This carriage raises a bellows' upper flange by 50 mm; 40 a year. Datum: the flange's axis and underside; x forward, y right.

- Flange: 70 mm across, rests on the carriage. Its 48 mm neck reaches 18 down to the wider bellows. A half-ring clamps the neck from the right, with M4 screws at x ±29.5, 7.5 down. The carriage must come off without opening the vacuum.
- Two guide bushes, 26 outside, at (±25, −45). The front one takes the tilting moment.
- Screw nut at (0, −64): body 14, flange underneath, M3 screws at x ±11.
- M6 stop rod at (21, −68).
- Sensors, 8 mm, need plain metal at (35, −66) below and (−21, −68) above.
- Home sensor: on a rear face at x −42, M3 at y −64 and −74, 8 down.

Load: 240 N down on the flange; 1900 N from the nut if the drive stalls on the stop.

To come off with the vacuum joint closed, the carriage can't surround the neck. It has half a seat, open to the right, and ends 0.5 mm short of the axis, so the half-ring grips before the two parts meet.

I mill it from 304 flat bar. Steel is nearly three times as stiff as aluminium, which helps to keep the bushes in line. The neck's seat and both bush bores are cut in one set-up, so they are parallel. The bores are 26.06 mm, to bond the bushes in.

It is 15 mm thick, 3 less than the neck's length, so it stays off the bellows. The flange pushes down on its top and the nut's flange holds from below.

The worst case is a stall at the bottom, where the flange's load adds to the nut's: both act 21 mm behind the stop rod, and the section through the holes sees at most (1900 + 240) × 21 / (40 × 15²/6) = 30 MPa.

At 84 mm wide it has plain metal for both sensors.

The model, in build123d:

```python
"""Lift carriage. z is up, and z = 0 lies 120 mm below the flange's underside; right is as seen from the front."""

from functools import cache
from build123d import *

CLEAR = {3: 3.4, 4: 4.5, 5: 5.5, 6: 6.6, 8: 9}  # clearance holes
PITCH = {2: 0.4, 3: 0.5, 4: 0.7, 5: 0.8, 6: 1, 8: 1.25, 12: 1.75, 16: 2}
BOND = 0.06
G18, G14, G38 = 9.73, 13.16, 16.66  # pipe threads
PIPE_PITCH = {G18: 0.907, G14: 1.337, G38: 1.337}
LIFT_SPAN = 135
LIFT_FLANGE_T = 15
LIFT_NECK_D = 48
CARRIAGE_Z = (105, LIFT_SPAN - LIFT_FLANGE_T)
NECK_CLAMP_T = 15
NECK_EARS, NECK_SLIT, NECK_SCREW_X = (33.5, 17), 1, 29.5  # the half-ring's ears, its gap to the carriage, and its screws
GUIDES_AT = [(-25, -45), (25, -45)]
GUIDE_BUSH_D = 26
LEAD_Y = -64
LEAD_NUT_HOLES = [(-11, LEAD_Y), (11, LEAD_Y)]
SENSOR_HOLES_Y = (-74, -64)
LIFT_STOP_AT = (21, -68)
REAR = (-1, 0, 0)
RIGHT = (0, 1, 0)
UP = (0, 0, 1)
ADD, CUT = Mode.ADD, Mode.SUBTRACT
HERE = Location()
BOTH = (-1, 1)


def at(point, way=UP, x=None):
    """The place at a point whose z axis looks that way."""
    return Plane(origin=point, x_dir=x, z_dir=way).location


def outline(points, plane=Plane.XY):
    """A sketch through (u, v) corners; (u, v, r) is rounded, and (u, v, -c) chamfered."""
    with BuildSketch(plane) as sketch:
        Polygon(*[point[:2] for point in points], align=None)
        for u, v, *size in points:
            if size and size[0]:
                (fillet if size[0] > 0 else chamfer)(sketch.vertices().sort_by_distance((u, v, 0))[0], abs(size[0]))
    return sketch.sketch


def prism(points, start, end, plane=Plane.XY, mode=ADD):
    extrude(outline(points, plane.offset(start)), amount=end - start, dir=plane.z_dir, mode=mode)


def rod(d, z0, z1, places=(HERE,), mode=ADD):
    with Locations(*places), Locations((0, 0, (z0 + z1) / 2)):
        Cylinder(d / 2, z1 - z0, mode=mode)


def bore(d, z0, z1, places=(HERE,)):
    rod(d, z0, z1, places, CUT)


def tap_drill(d):
    return round(d - {**PITCH, **PIPE_PITCH}[d] + 0.01, 1)


def tap_holes(d, deep, places):
    """Blind threads down each place's z axis, drilled three pitches deeper."""
    bore(d, -deep, 0, places)
    bore(tap_drill(d), -deep - 3 * {**PITCH, **PIPE_PITCH}[d], 0, places)


NECK_SCREWS = [at((i * NECK_SCREW_X, NECK_EARS[1], NECK_CLAMP_T / 2), RIGHT) for i in BOTH]
NECK_CLAMPS = [Pos(0, 0, z) for z in (LIFT_FLANGE_T, CARRIAGE_Z[0])]
SENSOR_SCREWS = [at((-42, y, 112), REAR) for y in SENSOR_HOLES_Y]


def lift_arm(side, z0, z1, clamp):
    """An arm with half the seat of a lift flange's neck; its corners are given from the rear round to the front."""
    prism([(-NECK_EARS[0], -NECK_SLIT / 2), (-42, -30, 6), *side, (42, -30, 6), (NECK_EARS[0], -NECK_SLIT / 2)], z0, z1)
    bore(LIFT_NECK_D, z0, z1)
    tap_holes(4, 10, [clamp * screw * Pos(0, 0, -NECK_EARS[1] - NECK_SLIT / 2) for screw in NECK_SCREWS])


@cache
def make_lift_carriage():
    with BuildPart() as carriage:
        lift_arm([(-42, -83, 4), (42, -83, 4)], *CARRIAGE_Z, NECK_CLAMPS[1])
        bore(GUIDE_BUSH_D + BOND, *CARRIAGE_Z, GUIDES_AT)
        bore(14.5, *CARRIAGE_Z, [(0, LEAD_Y)])
        bore(3, *CARRIAGE_Z, LEAD_NUT_HOLES)
        tap_holes(3, 8, SENSOR_SCREWS)
        bore(CLEAR[6], *CARRIAGE_Z, [LIFT_STOP_AT])
    return carriage.part


result = make_lift_carriage()
```
